A coil spring presses each drive wheel of a shop robot to the floor, and its upper end needs a support on the steel wall beside it. Take the wall's outer face and the plane on which the spring's upper seat bears as datums. The spring's axis stands 20 mm out from the wall; its seat is a 25 mm disc with a stem 7.8 mm in diameter and 3 mm long, pointing up. The wall offers two M5 nuts, 12 mm each side of the axis and 30 mm above the seat plane. A circuit board begins 32 mm to one side. The spring pushes up with 128 N at rest and 182 N at the top of the wheel's travel, many times a day. 400 a year, used indoors.

The load is small but sits 20 mm off the wall, so bending decides the sheet. An angle in 3.04 mm S235, laser cut and bent once, is enough. At full travel 182 N × 18.4 mm gives 3.4 N m; across the two screw holes 33 mm of the 44 mm width is left, and the stress is 66 MPa.

The foot reaches 35 mm out, which carries the whole seat disc. An 8 mm hole takes the seat's stem, and the sheet is as thick as the stem is long, so nothing stands out above.

The upright rises to 43 mm, 13 mm above the screws. The spring tries to pull the heel off the wall and presses this upper edge against it. The screws then see about 182 × 20/13 = 280 N together, little for two M5. Zinc plating keeps rust off.

The model, in FreeCAD:

```python
"""Spring bracket. x along the wall, y up from the spring's seat, z out from the wall."""

import math

import FreeCAD as App
import Part
from FreeCAD import Vector

CLEAR = {3: 3.4, 4: 4.5, 5: 5.5, 6: 6.6, 8: 9}  # clearance holes, ISO 273 medium
SHEET = 3.04
BOX_Y = 122
BEND_R = 3.2
ARM_Y = 145
SEAT_STEM = (8, 3)
BRACKET, BRACKET_SCREWS = (44, 35, 43), (12, 30)


def bent_strip(x, high, out, t=SHEET, r=BEND_R):
    """The section of a bent sheet, on the YZ plane at x."""
    c = t + r  # the bend's centre, in y and z
    outer = c - c * math.sqrt(0.5)
    inner = c - r * math.sqrt(0.5)
    curves = [
        Part.LineSegment(Vector(x, high, 0), Vector(x, c, 0)),
        Part.Arc(Vector(x, c, 0), Vector(x, outer, outer), Vector(x, 0, c)),
        Part.LineSegment(Vector(x, 0, c), Vector(x, 0, out)),
        Part.LineSegment(Vector(x, 0, out), Vector(x, t, out)),
        Part.LineSegment(Vector(x, t, out), Vector(x, t, c)),
        Part.Arc(Vector(x, t, c), Vector(x, inner, inner), Vector(x, c, t)),
        Part.LineSegment(Vector(x, c, t), Vector(x, high, t)),
        Part.LineSegment(Vector(x, high, t), Vector(x, high, 0)),
    ]
    return Part.Face(Part.Wire([curve.toShape() for curve in curves]))


width, out, high = BRACKET
bracket = bent_strip(-width / 2, high, out).extrude(Vector(width, 0, 0))
for i in (-1, 1):
    screw = Vector(i * BRACKET_SCREWS[0], BRACKET_SCREWS[1], -1)
    bracket = bracket.cut(Part.makeCylinder(CLEAR[5] / 2, SHEET + 2, screw))
stem = Vector(0, -1, ARM_Y - BOX_Y - SHEET)
bracket = bracket.cut(Part.makeCylinder(SEAT_STEM[0] / 2, SHEET + 2, stem, Vector(0, 1, 0)))

result = bracket
Part.show(result)
```
